Needed: the top layer of a two-layer spinning atomiser. Liquid enters at the centre, runs outward between the layers and leaves the rims as drops.

The lower layer is finished. It is acetal, 80 mm across over its teeth, with its top face at z = 2. Six radial dividers stand on it from radius 14 to 32 mm, about 1.4 mm wide at their tops, which are at z = 5. Your part is joined to them for good. A fixed feed throat, 23.4 mm outside, ends at z = 7.5 above the centre, and its liquid must fall past your part. Speed is up to 14,000 rpm, in crop chemicals. Plan on 40,000 a year.

I use acetal, like the lower layer, so that the two can be welded at the dividers. It also resists the chemicals and moulds sharp teeth.

The disc lies from z = 4.5 to 6.5. That leaves a 2.5 mm passage for the liquid below and 1 mm of running clearance to the throat above. Six grooves, 0.5 mm deep and 1.7 mm wide, drop over the dividers; they centre the disc and place the welds.

A 26 mm hole clears the stream from the 23.4 mm throat. The rim is 74 mm across, 3 mm inside the lower one all round, so the two rows of drops leave at different radii. It has 36 saw teeth, 2 mm deep, each a point for liquid to leave from.

At 14,000 rpm the rim moves at 54 m/s. ρv² is then 4 MPa, low for acetal, so 2 mm of thickness is enough.

The part in CadQuery (millimetres):

```python
"""Upper disc."""

from math import cos, radians, sin

import cadquery as cq

DISC_D = 80
DISC_TEETH = 36


def toothed_rim(d):
    """The saw teeth from which the drops leave."""
    corners = []
    for k in range(2 * DISC_TEETH):
        r = d / 2 - 2 * (k % 2)
        a = radians(k * 180 / DISC_TEETH)
        corners.append((r * cos(a), r * sin(a)))
    return corners


disc = (
    cq.Workplane("XY", origin=(0, 0, 4.5))
    .polyline(toothed_rim(DISC_D - 6))
    .close()
    .extrude(2)
)
disc = disc.cut(cq.Workplane("XY", origin=(0, 0, 4)).circle(26 / 2).extrude(3))

# grooves for the dividers
grooves = (
    cq.Workplane("XY", origin=(0, 0, 4))
    .polarArray((13.9 + 32.1) / 2, 0, 360, 6)
    .rect(32.1 - 13.9, 2 * 0.85)
    .extrude(1)
)
disc = disc.cut(grooves)

result = disc
```
